Users test this breaker's release by pushing a button with a pen's tip: at most 4 mm and 15 N. Depths are from the mounting plate, x from the breaker's middle; everything is centred at one height.

- Front: a 3.2 mm square hole at x = 10.4. The outer face is at depth 75.7 there, the inner one at 72.
- Deck: from depth 65 to 63. It has a round guide hole of 3.1 mm at x = 12.3, running on to depth 58 and widened to 4.2 mm from depth 65 to 63.3 for the spring, and a slot from x = 15.4 to 17.4, 3.1 mm high.
- Return spring: round the guide hole's axis, 3.2 mm inside, 4 mm outside. It stands on depth 63.3, is 7.5 mm long when fitted, and pushes with about 2 N.
- Trip bar: the front of its arm is at depth 53.5, x = 12.3. It must be pushed back 1.5 mm to release, and must stay unloaded at rest.

The button goes in from the front before the front piece is fitted, and must then stay in. Quantity: 200,000 a year.

The pen's hole and the trip bar's arm are 1.9 mm out of line, so a collar joins a 2.8 mm square button to a separate round stem. The collar rests behind the front at depth 72, with the button's face flush outside, and the spring bears on its back.

The stem ends at depth 53.8, which leaves 0.3 mm to the arm at rest. A foot beside the spring meets the deck after 2.5 mm. The arm has then moved 2.5 − 0.3 = 2.2 mm, against the 1.5 mm needed, and a hard push ends on the deck instead of the trip bar.

A leg in the deck's slot keeps the button from turning. Its barb catches 0.6 mm behind the deck. To pass the slot, the leg, 1.05 mm thick at its root, bends by that much over 8.1 mm: 1.5 × 1.05 × 0.6 / 8.1² = 1.4 % strain, which suits PC V0.

It is injection moulded, parted at the collar, with a step in the parting down to the barb. If the leg's outer face tapered like its other faces, it would lie 8.1 × tan 0.5° = 0.07 mm further in at the barb than at the collar, and the front mould half would bind on it as it withdraws. So the collar's end and the leg's root are at x = 17.2, and the leg's outer face leans out from there to 17.3 at the barb.

The model, in FreeCAD:

```python
"""Trip button. x runs from the button's axis, 10.4 mm from the breaker's middle; z is the depth from the mounting plate."""

from math import radians, tan
import FreeCAD as App
import Part
from FreeCAD import Vector

DRAFT = 0.5
WALL = 2
DECK = 65
NOSE_FACE = 76.1
BUTTON_X = 10.4
BUTTON = 2.8
BUTTON_TRAVEL = 2.5
STEM_X, STEM_GAP, COLLAR = 12.3, 0.3, (70.8, 72)  # the button's stem and collar
KEY_X, KEY_HALF, KEY_BARB, KEY_CATCH = (16.3, 17.3), 1.4, 0.7, DECK - WALL - 0.3  # its barbed leg keys it in the deck
KEY_LEAN = 0.1  # the leg's outer face leans out by this from the collar to the barb
BAR = Vector(52, 28, 0)
ARM_T = 3


def block(x, y, z):
    """Extrudes a rectangle from z[0] to z[1], narrowing by the draft."""
    (x0, x1), (y0, y1) = x, y
    inset = abs(z[1] - z[0]) * tan(radians(DRAFT))
    wires = []
    for height, d in ((z[0], 0), (z[1], inset)):
        wires.append(Part.makePolygon([
            Vector(x0 + d, y0 + d, height),
            Vector(x1 - d, y0 + d, height),
            Vector(x1 - d, y1 - d, height),
            Vector(x0 + d, y1 - d, height),
            Vector(x0 + d, y0 + d, height),
        ]))
    return Part.makeLoft(wires, True, True)


def peg(at, d, z):
    high = z[1] - z[0]
    return Part.makeCone(d / 2, d / 2 - abs(high) * tan(radians(DRAFT)), abs(high),
                         Vector(at[0], at[1], z[0]), Vector(0, 0, high))


def pm(half):
    return -half, half


inner, outer = [x - BUTTON_X for x in KEY_X]
button = block(pm(BUTTON / 2), pm(BUTTON / 2), (COLLAR[1], NOSE_FACE - 0.4))
collar = Part.makeBox(outer - KEY_LEAN + 1.5, 3.5, COLLAR[1] - COLLAR[0], Vector(-1.5, -2, COLLAR[0]))
stem = peg((STEM_X - BUTTON_X, 0), 2.8, (COLLAR[0], BAR.x + ARM_T / 2 + STEM_GAP))
stop = block((-1.5, -0.3), pm(1.4), (COLLAR[0], DECK + BUTTON_TRAVEL))  # stops on the deck
leg = block((inner - 0.15, outer + 0.5), pm(KEY_HALF), (COLLAR[0], KEY_CATCH - 1.8))
# The front mould half forms the leg's outer face down to the barb: it leans out to there, and back in below.
points = [(-KEY_LEAN, COLLAR[0]), (1, COLLAR[0]), (1, KEY_CATCH - 1.8), (-0.02, KEY_CATCH - 1.8), (0, KEY_CATCH),
          (-KEY_LEAN, COLLAR[0])]
profile = Part.makePolygon([Vector(outer + x, -2, z) for x, z in points])
leg = leg.cut(Part.Face(profile).extrude(Vector(0, 4, 0)))

barb_half = KEY_HALF - 0.2
points = [(-0.5, 0), (KEY_BARB, 0), (KEY_BARB, -0.3), (-0.2, -1.8), (-0.5, 0)]
profile = Part.makePolygon([Vector(outer + x, -barb_half, KEY_CATCH + z) for x, z in points])
barb = Part.Face(profile).extrude(Vector(0, 2 * barb_half, 0))

result = collar.multiFuse([button, stem, stop, leg, barb]).removeSplitter()
Part.show(result)
```
